People close a vacuum clamp by turning this nut with finger and thumb.

- It runs on a stainless M6 x 1 bolt, usually dry, and bears on a washer 12 mm across.
- When tight, the bolt's tip stands about 29 mm above the bearing face, so the bolt must pass right through.
- Normal torque is up to 1 N m. Some users reach 2 N m, which puts 1.67 kN in the thread.
- It must hold its tension through bakes at 150 °C.
- Room: it may sweep a radius of 17.5 mm. Beside it lies the clamp's ring, 35 mm in radius, its axis 44 mm from the bolt and 16 mm below the bearing face.
- 50,000 a year, in room air.

Two tall wings let the bolt pass between them and give the fingers leverage. They span 31 mm and rise 25.5 mm. They sweep upwards from the boss, so they clear the ring at every angle. Their inner edges are 9.4 mm apart above the boss, leaving 1.7 mm on each side of the bolt.

At 2 N m each finger pushes with roughly 95 N at a radius of 10.5 mm. The wings are 3.6 mm thick, and shallow 0.5 mm pockets on both faces locate finger and thumb.

Zinc would creep under tension at 150 °C, so the nut is brass, which also runs dry on stainless. It is cast in a gravity die parted in the wings' plane, so the pockets draw. The boss tapers from 11 to 10 mm and holds 9.5 mm of thread, tapped after casting. A 6.6 mm countersink in the bearing face leads the bolt in. Nickel plating finishes it.

CAD program (build123d, mm):

```python
"""Wing nut."""

from build123d import *

THREAD_D = 6
BOSS_D, BOSS_TOP_D, BOSS_H = 11, 10, 9.5
BOSS_CROWN = 0.3
THREAD_MOUTH_D = 6.6  # countersunk in the bearing face
SPAN, NUT_H, WING_T = 31, 25.5, 3.6
WING_OUTSIDE = [(3, 0.5), (11.8, 11.5), (SPAN / 2, NUT_H)]
WING_INSIDE = [(5.3, NUT_H), (4.7, BOSS_H + 1), (2.7, BOSS_H - 1)]
WING_CORNER_R, WING_BLEND_R, NUT_EDGE_R = 1, 0.8, 0.5
POCKET = [(6.3, 13.5), (11.2, 13.5), (13.7, 23), (6.8, 23)]
POCKET_R, POCKET_DEPTH, POCKET_FLOOR_R = 2.5, 0.5, 0.4


def make_nut_casting():
    with BuildPart() as nut:
        with BuildSketch(Plane.XZ) as wing:
            with BuildLine():
                outside = ThreePointArc(*WING_OUTSIDE)
                Polyline(outside @ 1, *WING_INSIDE, outside @ 0)
            make_face()
            fillet(wing.vertices(), WING_CORNER_R)
        extrude(amount=WING_T / 2, both=True)
        fillet(nut.edges().filter_by(Axis.Y, reverse=True), NUT_EDGE_R)

        # Pockets for finger and thumb
        with BuildSketch(Plane.XZ.offset(WING_T / 2)) as pocket:
            Polygon(*POCKET, align=None)
            fillet(pocket.vertices(), POCKET_R)
        extrude(amount=-POCKET_DEPTH, mode=Mode.SUBTRACT)
        fillet(nut.edges(Select.LAST).group_by(Axis.Y)[-1], POCKET_FLOOR_R)
        split(bisect_by=Plane.XZ)
        mirror(about=Plane.XZ)
        mirror(about=Plane.YZ)

        # Boss
        with BuildSketch(Plane.XZ) as boss:
            Polygon((0, 0), (BOSS_D / 2, 0), (BOSS_TOP_D / 2, BOSS_H), (0, BOSS_H + BOSS_CROWN), align=None)
            fillet(boss.vertices().sort_by(Axis.X)[-2:], NUT_EDGE_R)
        revolve(axis=Axis.Z)
        fillet(nut.edges(Select.NEW), WING_BLEND_R)
    return nut.part


casting = make_nut_casting()
with BuildPart() as nut:
    add(casting)
    with Locations(Rot(X=180)):
        CounterSinkHole(THREAD_D / 2, THREAD_MOUTH_D / 2, counter_sink_angle=90)

result = nut.part
```
